Wanted: the upper skin of the left tail panel of a survey drone, 100 a year. The air load on the panel is at most 45 N. An inner frame carries it; the skin gives the shape.

Measure up the panel's slope from the boom's axis, and forward from the trailing edge.
- A root fairing ends at 26 mm and a top fairing starts at 542 mm. Each has a tenon that reaches 14 mm under the skin.
- The leading edge is 187 mm forward at the root end and 165 mm at the top end.
- The frame's crest is 8.7 mm above the chord plane at the root end and 7.6 mm at the top. Its rear part is flat, at 5° to that plane.
- The lower skin meets this one on the chord plane. Inside the leading edge a glass tape, 0.5 mm thick, joins the two from 41 to 527 mm; it is glued to about 12 mm of each.
- A control surface, 55 mm deep, occupies 60 to 510 mm. It hangs on a fabric tape 22 mm wide, laid over the top, and swings ±25°. The fixed strip ahead of it ends 63 mm forward.

Sun, dust, and handling in a van.

With a frame underneath, the skin should be light and tough rather than stiff. I vacuum-form it from 0.8 mm polycarbonate; it weighs about 63 g before painting. The paint is white and of a kind made for polycarbonate, which would turn yellow and brittle if it stood bare in the sun. The sheet is drawn over the tool, so its inner face, which is glued to spar, ribs and tenons, comes out true. The leading edge leans 3° at the parting to let it off the tool.

It is 515.8 mm long, which leaves 0.1 mm to each fairing. The router trims the edge on the chord plane and cuts the notch for the control surface: 454 mm long, for 2 mm at each end, and 56.5 mm deep. The gap at the hinge is then 1.5 mm, which the tape bridges with about 10 mm on each side. The notch has 2.5 mm corners, so that cracks don't start there.

Outside the notch two tabs, 32 and 30 mm long, run on to the trailing edge. There a flat land 3 mm wide is bonded to the lower skin, since two skins that met at a point would have nothing to glue.

CAD program (FreeCAD, mm):

```python
"""Tail upper skin left.

x = 0 is the boom's axis, and the panel's slope rises toward -x. y runs aft, with the trailing edge at 1088.
z = 0 is the chord plane, and the skin lies above it.
"""

import FreeCAD as App
import Part
from FreeCAD import Vector
from math import cos, radians, tan

BOND = 0.1  # glue line
PARTING = 0.08  # each formed half's share of the glue line between two halves
DRAFT = 3  # at the parting of every formed shell
SKIN, LAND = 0.8, 3  # wing and tail skins, bonded on a flat land along the trailing edge
FLAP_CHORD = 55
HINGE_GAP = 1.5
END_GAP = 2
BOOM_X = 535
TAIL_SLOPE, TAIL_FLAT, TAIL_TE = 43, 128, 1088
TAIL_ROOT_CHORD, TAIL_TOP_CHORD, TAIL_WEDGE = 188, 164, 5
TAIL_RUN = (BOOM_X - TAIL_FLAT) / cos(radians(TAIL_SLOPE))
TAIL_PANEL = (26, 542)
RUDDER_SPAN = (60, 510)


def outline(curves, x):
    """A wire across x from Bezier curves, lines and single corners, each joined to the next by a straight line."""
    curves = [[Vector(x, y, z) for y, z in curve] for curve in curves]
    edges = []
    for curve, following in zip(curves, curves[1:] + curves[:1]):
        if len(curve) > 2:
            bezier = Part.BezierCurve()
            bezier.setPoles(curve)
            edges.append(bezier.toShape())
        elif len(curve) == 2:
            edges.append(Part.makeLine(curve[0], curve[1]))
        if (curve[-1] - following[0]).Length > 1e-6:
            edges.append(Part.makeLine(curve[-1], following[0]))
    return Part.Wire(edges)


def foil(nose, tail, slope, out=0.0):
    """One surface of an aerofoil, as a nose curve, a crest curve and a flat rear; out lays a skin on it."""
    c, s = tail - nose, tan(radians(slope))
    crest, rear = 0.54 * s * c + out, out / cos(radians(slope))
    return [[(nose - out, 0), (nose - out + 0.6 * crest * tan(radians(DRAFT)), 0.6 * crest + 0.4 * out), (nose + 0.14 * c, crest), (nose + 0.32 * c, crest)],
            [(nose + 0.32 * c, crest), (nose + 0.46 * c, crest), (nose + 0.6 * c, 0.4 * s * c + rear)],
            [(nose + 0.6 * c, 0.4 * s * c + rear), (tail, rear)]]


def tail_foil(x, out=0.0):
    chord = TAIL_ROOT_CHORD + (TAIL_TOP_CHORD - TAIL_ROOT_CHORD) * x / TAIL_RUN
    return foil(TAIL_TE - chord, TAIL_TE - LAND, TAIL_WEDGE, out)


def skin_outside(x):
    curves = tail_foil(x, SKIN)
    return outline(curves + [[(TAIL_TE, curves[-1][-1][1]), (TAIL_TE, 0)]], x)


def skin_inside(x, past=1.0):
    """What a skin is formed over, reaching past the parting."""
    curves, lean = tail_foil(x), past * tan(radians(DRAFT))
    nose, tail = curves[0][0][0], curves[-1][-1][0]
    return outline(curves + [[(tail, 0), (tail + lean, -past)], [(nose - lean, -past)]], x)


def skin_opening():
    """The control surface's notch."""
    start, end = RUDDER_SPAN[0] - END_GAP, RUDDER_SPAN[1] + END_GAP
    front, back = TAIL_TE - FLAP_CHORD - HINGE_GAP, TAIL_TE + 10
    tall = 40
    notch = Part.makeBox(end - start, back - front, tall, Vector(start, front, -tall / 2))
    return notch.makeFillet(2.5, [e for e in notch.Edges if abs(e.Length - tall) < 1e-6])


def tail_skin():
    outside = Part.makeLoft([skin_outside(x) for x in (TAIL_PANEL[0] + BOND, TAIL_PANEL[1] - BOND)], True)
    inside = Part.makeLoft([skin_inside(x) for x in (TAIL_PANEL[0] - 5, TAIL_PANEL[1] + 5)], True)
    below = Part.makeBox(600, 300, 10 + PARTING, Vector(0, 850, -10))
    return outside.cut(inside).cut(below).cut(skin_opening())


piece = tail_skin()

result = piece.mirror(Vector(0, 0, 0), Vector(1, 0, 0))
Part.show(result)
```
